Design the shelf that carries the electronics in the middle of a small unmanned aircraft. x is from the centre line, y is the station, in mm.

It lies between two side plates with inner faces at x = ±40, and two bulkheads at y = 341 and 524. The side plates are 3 mm thick and have slots for a 2 mm shelf, 20.2 long, at y = 358, 405 and 500. The top face is 7.2 mm below the wing joiner's sleeve.

It holds:
- a power board on M2.5 spacers at x = ±32, y = 367 and 393
- an autopilot board on M2.5 spacers at x = ±26, y = 404 and 460
- a radio, 57 × 32, centred at (0, 486)
- an airspeed sensor, 20 × 16, at (22, 513)

Three 2 mm leads go down to the camera at x = -33.5, y = 447, 452 and 457. All this weighs about 0.13 kg, and landings may reach an estimated 120 g for an instant. We build 200 a year.

The load is brief and the mass small, so I want a light flat plate that is glued on all sides. Plywood of 2 mm suits the slots and is laser-cut with every hole in one pass.

Six tabs, three on each side, drop into the side plates and fix the height. The length is 182.8 mm, which leaves 0.2 mm in the bay. Spacers are screwed on from below through 2.8 mm holes.

Two 40 × 42 mm openings under the boards and one of 36 × 20 under the radio save about 5 g. The radio still rests on a border all round. They leave 79 mm of wood along the centre line, which is the weakest section. At 120 g the load is 150 N; spread over the 80 mm span it gives 1,500 N mm, or 28 MPa there, without counting the glued edges. That should hold in birch whose face grain runs across, from side plate to side plate, where it bears about 60 MPa, but is to be tested. With the grain lengthwise, three-ply birch bears only about 11 MPa and would break, so the cutting drawing must show the grain. An 18 × 6 mm slot lets the three camera leads through side by side.

The model, in build123d:

```python
"""Deck."""

from build123d import *

PLY, THIN_PLY, TAB_PLAY = 3, 2, 0.2
FRONT_BULKHEAD_Y = 338
REAR_BULKHEAD_Y = 524
BAY_START = FRONT_BULKHEAD_Y + PLY
BAY_HALF = 40
DECK_TABS = (358, 405, 500)
DECK_TAB = 20
PAYLOAD_WAY = (-33.5, 452)
RADIO_Y = 486
BOARD_INSET = 4
POWER_BOARD, AUTOPILOT = (370, 72, 54), (432, 60, 64)  # station of the middle, width, length
FRONT_INSET = {POWER_BOARD: 24, AUTOPILOT: BOARD_INSET}  # the power board's front screws sit further in, where a driver reaches them through the hatch above the shelf


def board_holes(board):
    y, wide, long = board
    return [(side * (wide / 2 - BOARD_INSET), at) for at in (y - long / 2 + FRONT_INSET[board], y + long / 2 - BOARD_INSET) for side in (-1, 1)]


BOARD_HOLES = board_holes(POWER_BOARD) + board_holes(AUTOPILOT)

with BuildPart() as deck:
    with BuildSketch():
        with Locations((0, (BAY_START + REAR_BULKHEAD_Y) / 2)):
            Rectangle(2 * BAY_HALF, REAR_BULKHEAD_Y - BAY_START - TAB_PLAY)
        with Locations(*[(0, y) for y in DECK_TABS]):
            Rectangle(2 * (BAY_HALF + PLY), DECK_TAB)
        with Locations(*BOARD_HOLES):
            Circle(1.4, mode=Mode.SUBTRACT)
        with Locations((0, POWER_BOARD[0]), (0, AUTOPILOT[0])):
            RectangleRounded(40, 42, 8, mode=Mode.SUBTRACT)
        with Locations(PAYLOAD_WAY):
            SlotOverall(18, 6, rotation=90, mode=Mode.SUBTRACT)
        with Locations((0, RADIO_Y)):
            RectangleRounded(36, 20, 6, mode=Mode.SUBTRACT)
    extrude(amount=THIN_PLY)

result = deck.part
```
